- Holds a laser height sensor in the chin of a drone, looking straight down.
- Datum: the outer face of the chin on the centreline, at the middle of a plumb 50 mm hole.
- The chin's skin is 3 mm thick and rises toward the nose at about 17°. Across, it is nearly flat and curves up a little toward the sides.
- M4 threads lie in the skin 52 mm ahead of and behind the datum, square to the skin.
- Sensor: a 38 mm barrel, 36 mm long, under a collar of 44 mm. It goes in from above and is bonded.
- The lens must not stand below the chin, where gravel and grass would reach it.
- It weighs 60 g and must stay plumb in level flight.
- Spray from below, -20 to +50 °C. 24 a year.

The skin slopes and the beam must be plumb, so the part has to take up 17° between them. A printed part does this in one piece: sintered PA12, dyed black.

The plate follows the chin's own curve, 3 mm thick, with 0.15 mm between it and the skin. At 140 mm long it reaches 18 mm beyond each screw; it is 170 mm wide.

From it a plumb tube of 48 mm rises through the 50 mm hole, 1 mm clear all round. Its bore is 38.3 mm, a close sliding fit that leaves room for adhesive and keeps the barrel upright. The sensor's 44 mm collar rests on the tube's top.

The top stands 44 mm above the datum, so the lens ends 44 - 36 = 8 mm above it. At the front of the bore the skin has risen by 19 × 0.3 = 6 mm, so the lens is sheltered there too, by 2 mm.

The sensor can be bonded in on the bench, and the whole then goes up from below with two screws.

The part in CadQuery (millimetres):

```python
"""Sensor plate, drawn where it stands on the drone: x points left, y aft and z up from the ground. The brief's datum is at (0, -850, 676)."""

import math
import cadquery as cq

WEB_Y = 495
BOND = 0.15                        # gap under what lies on the skin
SIDE_X = 452
CROWN = (150, 1248)
FLANK = ((425, 1155), (SIDE_X, 1050), (SIDE_X, 682), (375, 640), (150, 628))
WAIST_X, WAIST_Y = 283, 710
WAIST = ((WAIST_X, 1062), (WAIST_X, 715), (228, 648), (108, 634))
HULL = [(-1160, (35, 1168), (70, 1167), (126, 1146), (62, 1106), (62, 900), (54, 852), (25, 848)),
        (-1095, (50, 1177), (105, 1174), (180, 1143), (118, 1098), (118, 868), (98, 782), (45, 776)),
        (-980, (70, 1191), (160, 1183), (250, 1139), (172, 1092), (164, 820), (120, 722), (55, 715)),
        (-840, (95, 1209), (215, 1197), (320, 1137), (234, 1084), (212, 775), (140, 681), (70, 673)),
        (-WAIST_Y, (125, 1228), (265, 1212), (362, 1139), *WAIST),
        (-WEB_Y, CROWN, (350, 1228), *FLANK), (0, CROWN, (380, 1225), *FLANK), (WEB_Y, CROWN, (330, 1230), *FLANK),
        (WAIST_Y, (125, 1218), (235, 1204), (275, 1145), *WAIST),
        (880, (105, 1150), (205, 1138), (248, 1085), (270, 995), (270, 730), (220, 658), (100, 648)),
        (960, (80, 1070), (160, 1060), (195, 1015), (210, 940), (210, 775), (175, 715), (80, 705))]
HULL_BLEND = (0, 45, 70, 70, 35, 30, 465, 30, 35, 45, 0)     # how far each row's crease is eased, fore and aft
HULL_EASE = ((0.45, 0.45), (0.25, 0.2), (0.5, 0.4), (0.3, 0.2), (0.15, 0.04), (0.35, 0.2), (0.25, 0.3), (0.4, 0.4))
WINDOW_Y = -850


def corners_at(rows, blend, y):
    """A section's corners all round: straight from row to row, eased where a row makes a crease."""
    def straight(k, at):
        a, b = rows[k], rows[k + 1]
        t = (at - a[0]) / (b[0] - a[0])
        return [cq.Vector(p[0], a[0], p[1]) + cq.Vector(q[0] - p[0], b[0] - a[0], q[1] - p[1]) * t for p, q in zip(a[1:], b[1:])]

    half = straight(min(max(sum(r[0] <= y for r in rows) - 1, 0), len(rows) - 2), y)
    for k, reach in enumerate(blend):
        if abs(y - rows[k][0]) < reach:
            t = (y - rows[k][0] + reach) / (2 * reach)
            half = [p * (1 - t) ** 2 + q * (2 * t * (1 - t)) + r * t * t
                    for p, q, r in zip(straight(k - 1, rows[k][0] - reach), straight(k, rows[k][0]), straight(k, rows[k][0] + reach))]
    return half + [cq.Vector(-p.x, p.y, p.z) for p in reversed(half)]


def rounds_at(rows, blend, ease, y, wall):
    """Five points on each rounded corner of a section, moved in by wall, square to the surface."""
    def arcs(at):
        c = corners_at(rows, blend, at)
        back = [e[1] for e in ease[:-1]] + [e[0] for e in ease[:0:-1]]
        out = []
        for k, q in enumerate(c):
            p, r = q + (c[k - 1] - q) * back[k], q + (c[(k + 1) % len(c)] - q) * back[-1 - k]
            out.append([(p * (1 - t) ** 2 + q * (2 * t * (1 - t)) + r * t * t, (q - p) * (1 - t) + (r - q) * t) for t in (0, 0.25, 0.5, 0.75, 1)])
        return out

    def moved(here, next_to):
        outward = cq.Vector(-here[1].z, 0, here[1].x).normalized()
        return here[0] - outward * (wall * math.hypot(1, (next_to[0] - here[0]).dot(outward) / 0.01))

    return [[moved(a, b) for a, b in zip(*pair)] for pair in zip(arcs(y), arcs(y + 0.01))]


def section_at(rows, blend, ease, y, wall):
    rounds = rounds_at(rows, blend, ease, y, wall)
    return cq.Wire.assembleEdges([edge for k, points in enumerate(rounds)
                                  for edge in (cq.Edge.makeLine(rounds[k - 1][-1], points[0]),
                                               cq.Edge.makeSpline(points, parameters=[0, 1, 2, 3, 4]))])


def lofted(rows, blend, ease, y0, y1, wall=0.0):
    """The body of these rows from y0 to y1, lofted bay by bay; with wall, the room inside it (a negative wall grows it)."""
    stations = sorted({y0, y1} | {y for row, reach in zip(rows, blend) for y in (row[0] - reach, row[0] + reach) if reach and y0 < y < y1})
    faces = [cq.Face.makeFromWires(section_at(rows, blend, ease, y, wall)) for y in (y0, y1)]
    for a, b in zip(stations, stations[1:]):
        count = 4 if any(abs((a + b) / 2 - row[0]) < reach for row, reach in zip(rows, blend)) else 1
        bay = cq.Solid.makeLoft([section_at(rows, blend, ease, a + (b - a) * k / count, wall) for k in range(count + 1)])
        faces += sorted(bay.Faces(), key=lambda face: face.Center().y)[1:-1]
    return cq.Solid.makeSolid(cq.Shell.makeShell(faces))


def hull(y0, y1, wall=0.0):
    return lofted(HULL, HULL_BLEND, HULL_EASE, y0, y1, wall)


def on_skin(y):
    """The place under the middle of the belly at y, with z pointing out of the skin."""
    fore, here, aft = [corners_at(HULL, HULL_BLEND, at)[6].z for at in (y - 0.01, y, y + 0.01)]
    return cq.Plane(origin=(0, y, here), xDir=(1, 0, 0), normal=(0, (aft - fore) / 0.02, -1))


CHIN_SCREWS = [on_skin(WINDOW_Y + y) for y in (-52, 52)]


def chin_plate(y, length, width):
    """A plate that follows the chin."""
    return (
        cq.Workplane("XY", origin=(0, y, 600))
        .box(width, length, 200, centered=(True, True, False))
        .edges("|Z").fillet(10)
        .intersect(hull(y - length / 2 - 6, y + length / 2 + 6, -BOND - 3))
        .cut(hull(y - length / 2 - 12, y + length / 2 + 12, -BOND))
    )


def chin_boss(y, d, top):
    """A plumb boss that starts inside the chin plate."""
    return (
        cq.Workplane("XY", origin=(0, y, 600))
        .circle(d / 2).extrude(top - 600)
        .intersect(hull(y - d, y + d, -1.5))
    )


ALTIMETER_Z = 720

plate = (
    chin_plate(WINDOW_Y, 140, 170)
    .union(chin_boss(WINDOW_Y, 48, ALTIMETER_Z))
    .cut(cq.Workplane("XY", origin=(0, WINDOW_Y, ALTIMETER_Z)).circle(38.3 / 2).extrude(-100))
)
for place in CHIN_SCREWS:
    plate = plate.cut(cq.Workplane(place).workplane(offset=5).circle(4.5 / 2).extrude(-6))

result = plate
```
